Welded to the rim of a popcorn kettle, this piece carries the rear pivot and meets both stops of the kettle's swing. 1,500 a year.

Datum: rim centre, top face; x right, y rear, z up, mm.
- The rim is flat from radius 125 to 137 and its edge turns down at 141. Lid flaps start at x ±30. An M5 weld stud goes on top at (0, 129.5).
- Pivot axis along y at x = 8, z = -11, with a spigot 10 across and 3 long.
- A fixed hanger's face stands at y = 147. From it a 5 mm pin reaches in to y = 142, at x = 20, z = 22; it must stop the kettle at 120° clockwise, seen from the front.
- At level the kettle rests against a bumper, 21 across, facing left at x = -36, centred at y = 163, z = -95. A dropped kettle gives up to 450 N there; the bumper can be reset.

Hot, oily.

The rim, a pivot and two stops have to be joined with little room before the hanger. One folded piece of 3 mm stainless 304 does it, laser-cut; the pivot's hole is drilled.

The foot is a curved pad, 122 to 137 mm in radius and 56 mm wide, which follows the rim for welding and stays 2 mm clear of the flaps. Outside the rim the sheet folds down; its face is at y = 146, 1 mm from the hanger.

Seen from the kettle, the stop pin arrives at x = -27, z = -17 after 120°. A lug lies there with its edge at z = -19.6, just under the pin.

An arm runs down to the left and ends in a face, 30 mm high, folded square to meet the bumper. At 450 N its root sees 450 x 18.5 / (30 x 3² / 6) = 185 MPa. That is close to the yield of about 205, so a drop may leave a small set, which resetting the bumper takes out.

The part in CadQuery (millimetres):

```python
"""Rear bracket."""

import math

import cadquery as cq

BRACKET_T, BRACKET_W, BRACKET_Y, BRACKET_DROP, LUG_X = 3, 40, 146, 28, -30
PAD_W = 56
PAD_R = (122, 137)
PIVOT_X = 8
PIVOT_Z = -11
SPIGOT_D = 10
STOP_AT = (20, 22)
STOP_D = 5
TILT = 120
BUMPER_AT = (-36, -95)
BUMPER_Y = 163
ANVIL = 30
ARM_W = 32

t, left, right = BRACKET_T, -BRACKET_W / 2, PAD_W / 2
middle = (left + right) / 2
tilt = math.radians(TILT)
stop_z = PIVOT_Z + (STOP_AT[0] - PIVOT_X) * math.sin(tilt) + (STOP_AT[1] - PIVOT_Z) * math.cos(tilt)
lug = stop_z - STOP_D / 2
anvil, low = BUMPER_AT[0] - 2 * t, BUMPER_AT[1] - ANVIL / 2
arm = [(anvil - ARM_W, low + ANVIL), (anvil - ARM_W, low), (anvil, low), (anvil, low + ANVIL + t)]
outline = [(right, -t), (left, -t), (left, lug), (LUG_X, lug), *arm, (right, -BRACKET_DROP)]

# The pad, an arc of a ring with a straight outer edge for the bend
pad = (
    cq.Workplane("XY")
    .circle(PAD_R[1])
    .extrude(t)
    .union(
        cq.Workplane("XY")
        .box(right - left, BRACKET_Y - 2 * t, t, centered=(True, False, False))
        .translate((middle, 0, 0))
    )
    .cut(cq.Workplane("XY").circle(PAD_R[0]).extrude(t))
    .intersect(cq.Workplane("XY").box(PAD_W, BRACKET_Y, t, centered=(True, False, False)))
)

# The bend down from the pad to the cheek
pad_bend = (
    cq.Workplane("XZ", origin=(middle, BRACKET_Y - 2 * t, t / 2))
    .rect(right - left, t)
    .revolve(90, (0, -1.5 * t), (-1, -1.5 * t))
)

# The cheek, with the spigot's hole
cheek = (
    cq.Workplane("XZ", origin=(0, BRACKET_Y, 0))
    .polyline(outline)
    .close()
    .moveTo(PIVOT_X, PIVOT_Z)
    .circle(SPIGOT_D / 2)
    .extrude(t)
    .edges(cq.selectors.NearestToPointSelector((anvil - ARM_W, BRACKET_Y - t / 2, low)))
    .fillet(4)
)

# The bend out from the arm to the bumper's face
face_bend = (
    cq.Workplane("YZ", origin=(anvil, BRACKET_Y - t / 2, BUMPER_AT[1]))
    .rect(t, ANVIL)
    .revolve(90, (1.5 * t, 0), (1.5 * t, 1))
)

face = (
    cq.Workplane("XY")
    .box(t, BUMPER_Y + ANVIL / 2 - BRACKET_Y - t, ANVIL, centered=(False, False, True))
    .edges("|X and >Y")
    .fillet(4)
    .translate((BUMPER_AT[0] - t, BRACKET_Y + t, BUMPER_AT[1]))
)

result = pad.union(pad_bend).union(cheek).union(face_bend).union(face)
```
